This cover closes the machine room of a compressor and comes off by hand for service. Datum: lower left corner of the opening, in the outer front plane; x right, y inward, z up.

- Opening: 594 mm wide up to the neighbouring door, 655 mm high up to the roof's edge. From y 2 inward it is only 590 mm wide: there the side wall of the electrical box stands at x 590. The cover stands on a flat deck.
- The frame's faces lie at y 27.
- Two fixed pegs stand on the deck at x 120 and 330, y 14; their heads are 8.5 mm wide and 5 mm high.
- Two key latches, made for 22.5 mm holes, sit at x 64 and 556, z 593.
- An oil glass, 24 mm wide, at x 448, z 120, must be readable with the cover shut.
- The inside carries sound foam 12 mm thick.

Only hands load it. The air behind it is warm and oily. 800 a year.

Light enough for one hand and stiff enough not to drum: a tray of 1 mm DC01, laser-cut, folded on all four sides and powder-coated. The folded edges are 26 mm deep. They stiffen the sheet, surround the foam and end 1 mm short of the frame.

At 588 x 652 mm it leaves 6 mm to the door, 2 mm to the wall of the electrical box and 3 mm to the roof. The pegs are 5 mm high, so the cover cannot be lifted straight off. It is tilted forward by about 12° first and then lifted clear of the roof. The lower edge has 11 mm holes for the 8.5 mm heads: the tilt needs 5 · tan 12° = 1.1 mm of extra room, and they give 2.5.

A 35 mm hole shows the oil glass. The latch holes are 22.5 mm.

The model, in build123d:

```python
"""Front panel. Origin on the deck, at the opening's left edge and 310 behind the outer front plane; x right, y inward, z up."""

from build123d import *

X, Y, Z = Vector(1, 0, 0), Vector(0, 1, 0), Vector(0, 0, 1)


def on(point, z_dir=Z, x_dir=None):
    """The place at a point whose z axis runs along z_dir."""
    z_dir = Vector(z_dir).normalized()
    x_dir = x_dir if x_dir is not None else Y if abs(z_dir.X) > 0.5 else X
    return Plane(Vector(point), x_dir, z_dir).location


HALF = 310
PANEL_T = 1
FRONT_W = 588
FRONT_D = 26
FRONT_H = 652
PEG_X = (120, 330)
PEG_Y = -296
LATCH_X = (64, 556)
LATCH_Z = 593
PANEL_HOLE = 22.5
VESSEL_X = 448
SIGHT_Z = 120


def block(x0, x1, y0, y1, z0, z1, mode=Mode.ADD):
    add(Solid.make_box(x1 - x0, y1 - y0, z1 - z0, Plane((x0, y0, z0))), mode=mode)


def boss(d, points, way, length, mode=Mode.ADD):
    add([Solid.make_cylinder(d / 2, length, Plane(on(p, way))) for p in points], mode=mode)


def bore(d, points, way, depth):
    """Through holes, or blind ones with a flat floor."""
    boss(d, points, way, depth, Mode.SUBTRACT)


def flange(a, b, out, up, t, leg, wings=(0, 0)):
    """A square bend of inside radius t round the outside corner a-b. The sheet arrives along out and leaves along up; wings lengthen the leg past a and b."""
    a, b = Vector(a), Vector(b)
    along, length = (b - a).normalized(), (b - a).length
    with BuildSketch(Plane(a, out, out.cross(up))) as bend:
        with Locations((-2 * t, 2 * t)):
            Circle(2 * t)
            Circle(t, mode=Mode.SUBTRACT)
            Rectangle(2 * t, 2 * t, align=(Align.MIN, Align.MAX), mode=Mode.INTERSECT)
    extrude(bend.sketch, length, dir=along)
    with BuildSketch(Plane(a - along * wings[0] + up * 2 * t, out, out.cross(up))) as flat:
        Rectangle(t, leg - 2 * t, align=(Align.MAX, Align.MIN))
    extrude(flat.sketch, length + sum(wings), dir=along)


def tray(low, high, up, t, legs, closed=False):
    """A sheet whose outer face spans low to high, with flanges folded toward up.
    legs: {"+x": leg, or (leg, from, to) if it is shorter than its edge}; closed: the flanges meet at the corners."""
    axes = dict(zip("xyz", (X, Y, Z)))
    normal = next(n for n in axes if abs(axes[n].dot(up)) > 0.5)
    outer = {n: (low[k], high[k]) for k, n in enumerate(axes)}
    flat = {n: (a + 2 * t * ("-" + n in legs), b - 2 * t * ("+" + n in legs)) for n, (a, b) in outer.items()}
    flat[normal] = sorted((outer[normal][0], outer[normal][0] + t * up.dot(axes[normal])))
    block(*flat["x"], *flat["y"], *flat["z"])
    for (sign, side), leg in legs.items():
        edge = next(n for n in axes if n not in (side, normal))
        leg, start, end = leg if isinstance(leg, tuple) else (leg, *flat[edge])
        corner = axes[normal] * outer[normal][0] + axes[side] * outer[side][sign == "+"]
        wings = [(t - 0.2) * (closed and s + edge in legs) for s in "-+"]
        flange(corner + axes[edge] * start, corner + axes[edge] * end, axes[side] * (1 if sign == "+" else -1), up, t, leg, wings)


with BuildPart() as p:
    tray((0, -HALF, 0), (FRONT_W, -HALF, FRONT_H), Y, PANEL_T, dict.fromkeys(("-x", "+x", "-z", "+z"), FRONT_D), closed=True)
    bore(PANEL_HOLE, [(x, -HALF, LATCH_Z) for x in LATCH_X], Y, PANEL_T)
    bore(35, [(VESSEL_X, -HALF, SIGHT_Z)], Y, PANEL_T)  # shows the oil level
    bore(11, [(x, PEG_Y, 0) for x in PEG_X], Z, PANEL_T)

result = p.part
```
